A spray tank of moulded HDPE has a plain outlet neck at its lowest point, 60 mm outside and bored to 55.4 mm for a depth of 5 mm, and this part gives it a thread and a sealing face that never come off or leak. From the neck's end, a union nut with an M60 x 3 thread has 17 mm of room to screw on; when tight, it ends 0.5 mm short of the neck. It presses a gasket 54 mm outside and 48 mm inside onto the part with about 250 N, while the outlet plate's 47.6 mm pilot slides into the bore. The liquid is pesticide at very low pressure, and 150 a year are needed.

A permanent, tight joint to an HDPE neck is best made by welding, so the ring is HDPE too. Being round, it can be spin-welded. At 150 a year I turn it from polyethylene pipe and avoid a threaded mould.

A pilot 55 mm across and 4 mm long enters the neck with 0.4 mm of play and centres the ring while it spins. The shoulder outside it, 2.5 mm wide, melts onto the neck's end.

Beyond the weld the ring is 60 mm across and 17 mm high. The first 3 mm are a plain land and the next 3 mm a groove; from there to the free end it is threaded M60 x 3, which gives the nut just over three turns, plenty for 250 N. A chamfer at the free end starts the thread.

The land keeps the weld whole: a thread cut right up to it would leave as little as 0.5 mm of the shoulder on the neck's end. The groove is 55.6 mm across, just deeper than the thread, so that the threading tool runs out in it and spares the land.

The nut has to suit. At its present 28 mm it has only 0.5 mm to spare for the weld's bead and the length that melts away, and it would stop on the land 2.5 mm before the gasket is tight, so the outlet would leak. I therefore ask the nut's designer to take 4 mm off its open end, which makes it 24 mm high. When tight, it then ends over the groove, 1.5 mm clear of the land. The ring must not be fitted with the longer nut. The model draws the thread as a plain cylinder and leaves out the nut.

The bore is 48 mm, which leaves 0.2 mm all round the plate's pilot. The end face runs from 48 to 57 mm and so carries the whole gasket. The wall is still about 4 mm under the thread and 3.8 mm under the groove, stiff enough to stay round.

The model, in build123d:

```python
"""Outlet ring, drawn upside down: on the tank its thread points down."""

from build123d import *

OUTLET_D = 60
OUTLET_PITCH = 3
OUTLET_BORE = 48
OUTLET_RING_H = 17
RING_PILOT_L, RING_PILOT_PLAY, NECK_LAND = 4, 0.4, 2.3  # the neck is bored to this wall
WELD_LAND, RUNOUT_D, RUNOUT_W = 3, 55.6, 3  # the thread ends in a groove, clear of the weld


def turned(outline, mode=Mode.ADD):
    """Revolves (diameter, height) corners about z."""
    with BuildSketch(Plane.XZ, mode=Mode.PRIVATE) as half:
        Polygon(*[(d / 2, z) for d, z in outline], align=None)
    revolve(half.sketch, Axis.Z, mode=mode)


def neck_ring(d, pitch, bore, height):
    """A neck's thread and sealing face, spin-welded to the tank at z = 0."""
    pilot = d - 2 * NECK_LAND - RING_PILOT_PLAY
    turned([(bore, -RING_PILOT_L), (pilot, -RING_PILOT_L), (pilot, 0), (d, 0), (d, height - pitch / 2), (d - pitch, height), (bore, height)])


with BuildPart() as ring:
    neck_ring(OUTLET_D, OUTLET_PITCH, OUTLET_BORE, OUTLET_RING_H)
    turned([(RUNOUT_D, WELD_LAND), (OUTLET_D + 1, WELD_LAND), (OUTLET_D + 1, WELD_LAND + RUNOUT_W), (RUNOUT_D, WELD_LAND + RUNOUT_W)], Mode.SUBTRACT)

result = ring.part
```
